- Carries one wheel of a 585 g indoor robot, outside its gear housing, and turns it. Four a year.
- Distances run outward along the axle from the inner bush's thrust face, in mm.
- Inner bush: bore 4, from −4 to 0. Outer bush: bore 4, from 5.9 to 9.9. Both have flanges that can take end thrust.
- Gear: bore 4, from 0.2 to 4.7, fixed to the axle.
- Wheel hub: bore 2.5, 11.1 long, inner face at 15.05. It goes on after the axle has passed through the outer bush from inside.
- Tyre: middle at 20.05, radius 21.
- Load at the floor, on the heavier end's wheels: 2.5 N upward and 2 N sideways as the robot skids round. Torque up to 0.075 N m if the wheel jams; 80 rpm, both directions.

A stepped shaft is a turning job, here from 6 mm stainless 303 bar, which cuts freely and runs clean in plastic bushes.

The bar's own surface stays as a 1 mm collar. The gear is pressed up to it from the inner end, and gear and collar together lie between the bush flanges with 0.2 mm of play at each end. No clips are needed.

The journals are 3.97 mm for the 4 mm bores. Gear and hub seats are 0.02 mm over their bores, with short straight knurls that carry the torque.

The hub seat is only 2.52 mm, so it passes the bush without scraping it, and the step is the hub's stop. This is also the weakest section: bending gives (2.5 × 5 + 2 × 21) / 1.57 = 35 MPa and a jammed wheel 75 / 3.14 = 24 MPa of shear, together far below yield. The axle ends 4.4 mm beyond the hub.

CAD program (CadQuery, mm):

```python
"""Axle, along z with the wheel's end up. z = 0 lies 3.05 mm outward of the inner bush's thrust face. The knurls on the two seats are not drawn."""

import cadquery as cq

EDGE = 0.3  # lead-in on the axle's ends
TRACK = 143
TYRE_W = 10
HUB_BORE = 2.5
AXLE_OUT = 5.5
GEAR_W = 4.5
JOURNAL_PLAY = 0.03
AXLE_PRESS = 0.02
BUSH_BORE = 4
BUSH_FLANGE_T = 0.75
DRIVE_Y = 54.5
PLAY = 0.2
FLOOR_Y = -3.8
PAD_H = BUSH_FLANGE_T
GEAR_Y0 = FLOOR_Y + PAD_H + PLAY
GEAR_Y1 = GEAR_Y0 + GEAR_W
TYRE_Y = TRACK / 2 - TYRE_W / 2 - DRIVE_Y  # the tyre's inner face
AXLE_GEAR_BORE = BUSH_BORE
JOURNAL_D, GEAR_SEAT_D, HUB_SEAT_D = BUSH_BORE - JOURNAL_PLAY, AXLE_GEAR_BORE + AXLE_PRESS, HUB_BORE + AXLE_PRESS
COLLAR_D, COLLAR_Y = 6, GEAR_Y1 + 1
AXLE_Y0, AXLE_Y1 = -7, TYRE_Y + TYRE_W + AXLE_OUT

steps = [(JOURNAL_D, AXLE_Y0, GEAR_Y0), (GEAR_SEAT_D, GEAR_Y0, GEAR_Y1), (COLLAR_D, GEAR_Y1, COLLAR_Y), (JOURNAL_D, COLLAR_Y, TYRE_Y), (HUB_SEAT_D, TYRE_Y, AXLE_Y1)]
axle = cq.Workplane("XY")
for d, start, end in steps:
    axle = axle.union(cq.Workplane("XY", origin=(0, 0, start)).circle(d / 2).extrude(end - start))

result = axle.faces("<Z or >Z").edges().chamfer(EDGE)
```
